This piston lifts 0.8 mL of soap a stroke and must lead it down through itself to a valve and a mixer. Zero is the mixer's face on which it stands, on pads from 7 to 9.4 mm across. A cone valve, 7.36 mm across when free, has its rim at 1.8 and its top at 6.8, and needs a 7 mm bore to seal in. The hollow stem round it grips at a 15.8 mm bore, from 6.2 to 9, and an air tube of 13.8 mm bore ends at 9; air from it must pass to the mixer, outside the soap. The cylinder is 8.5 mm across with its roof at 54.8, and the stroke is 14 mm. An inlet valve, 7 mm across, hangs 1.3 mm below that roof. Air trapped in the soap's path spoils priming. 100,000 a year.

Lip, rod and valve housing are one LDPE moulding, so no joint can let air into the soap. At the top, a lip 8.66 mm across is squeezed 1.8% in its bore; it is 0.8 mm thick, thinned to 0.3 at the edge. At full stroke it stops 1.2 mm below the roof, round the inlet valve.

The rod is only 4.7 mm thick, slender enough to let the lip follow a bore that is slightly off centre. Its passage is 2 to 2.3 mm wide, so soap pushes air ahead of it, and it opens near the top, where air gathers. Two core pins meet halfway along it.

At the foot, a bell gives the cone its 7 mm bore. Round the bell, a 1.5 mm disc with a deeper rim presses into the stem at 15.9 mm. Four 1.6 mm holes in the disc pass the air down outside the bell.

CAD program (CadQuery, mm):

```python
"""Soap piston. One piece from the lip to the outlet valve. The slender rod lets the lip follow its bore; its passage is so narrow
that soap drives the air out ahead of it."""

import cadquery as cq

WALL = 1.2
THIN_WALL = 1
ROOT_R = 0.3
PRESS = 0.05
GRIP_L = 2.8
GRIP_TAPER = 0.03
LEAD_IN = 0.4
SECTORS = 4  # air ports round the axis
STROKE = 14
SOAP_R = 4.25
SEAT_R = 7.9
RETAINER_Z = 40.5
GUIDE_L = 12.5
PISTON_Z = RETAINER_Z + GUIDE_L
BODY_Z = 48.8
SOAP_L = 18.5
LIP_T, LIP_EDGE, LIP_BEVEL = 0.8, 0.3, 1.5  # the thinnest wall that fills, bevelled to soften it
SOAP_SQUEEZE = 0.08
SOAP_LIP_L = 4
SOAP_ROOT_R = 3.7
HEADROOM = 1.2
ROD_BORE_R, BELL_R, BELL_H, DISC_T = 1.15, 3.5, 7.2, 1.5
MESH_Z = 15
MESH_T = 0.2
SLEEVE_L = 13
DECK_H = 2.7
GROOVE_H = 0.8
PORT_R = 0.8
CONE_R = 1.8
CONE_H = 2.4
INSERT_Z = MESH_Z + SLEEVE_L + 2 * MESH_T
BELL_Z = INSERT_Z + DECK_H + GROOVE_H
ROOF_H = PISTON_Z + WALL + STROKE - BODY_Z
SOAP_H = ROOF_H + SOAP_L
ROD_L = BODY_Z + SOAP_H - HEADROOM - STROKE - BELL_Z


def profile(corners):
    """A closed sketch through corners (u, v); a third number rounds that corner."""
    points = [corner[:2] for corner in corners]
    sketch = cq.Sketch().polygon(points + points[:1])
    for u, v, *radius in corners:
        if radius:
            sketch = sketch.reset().vertices(cq.selectors.NearestToPointSelector((u, v, 0))).fillet(radius[0])
    return sketch.reset()


def lip(root_r, root, r, top):
    """A flared lip that seals with its edge, from its root outside to its root inside, on a floor of THIN_WALL."""
    flare, inside = (r - root_r) / (top - root), r - LIP_T
    return [(root_r, root, 0.6), (r, top), (r - LIP_EDGE, top), (inside - flare * LIP_BEVEL, top - LIP_BEVEL),
            (inside - flare * (top - root - THIN_WALL), root + THIN_WALL, ROOT_R)]


rod, disc, top, cup = ROD_BORE_R + WALL, SEAT_R + PRESS, BELL_H + DISC_T, ROD_L - SOAP_LIP_L
part = cq.Workplane("XZ").placeSketch(profile([
    (ROD_BORE_R, BELL_H + 0.2), (CONE_R + 0.4, BELL_H, 0.5), (CONE_R + 1.1, BELL_H - CONE_H),  # bell over the outlet valve
    (BELL_R, GRIP_L), (BELL_R, 0.8), (BELL_R + 0.3, 0), (BELL_R + 1.1, 0), (BELL_R + WALL, BELL_H, ROOT_R),
    (disc - THIN_WALL, BELL_H), (disc - THIN_WALL + 0.1, top - GRIP_L), (disc - 0.2, top - GRIP_L),
    (disc - GRIP_TAPER, top - GRIP_L + LEAD_IN), (disc, top), (rod, top, 1),  # disc, with its rim in the stem
    (rod, cup - 2, 1), *lip(SOAP_ROOT_R, cup - THIN_WALL, SOAP_R + SOAP_SQUEEZE, ROD_L), (ROD_BORE_R + LIP_T, cup, ROOT_R),
    (ROD_BORE_R + LIP_T - 0.05, ROD_L - 1), (ROD_BORE_R, ROD_L - 1),  # the passage starts at the top, where air gathers
    (ROD_BORE_R - 0.15, (ROD_L + BELL_H) / 2)])).revolve(360, (0, 0, 0), (0, 1, 0))

ports = (  # air ports
    cq.Workplane("XY")
    .polarArray((BELL_R + WALL + disc - THIN_WALL) / 2, 180 / SECTORS, 360, SECTORS)
    .circle(PORT_R)
    .extrude(ROD_L)
)

result = part.cut(ports)
```
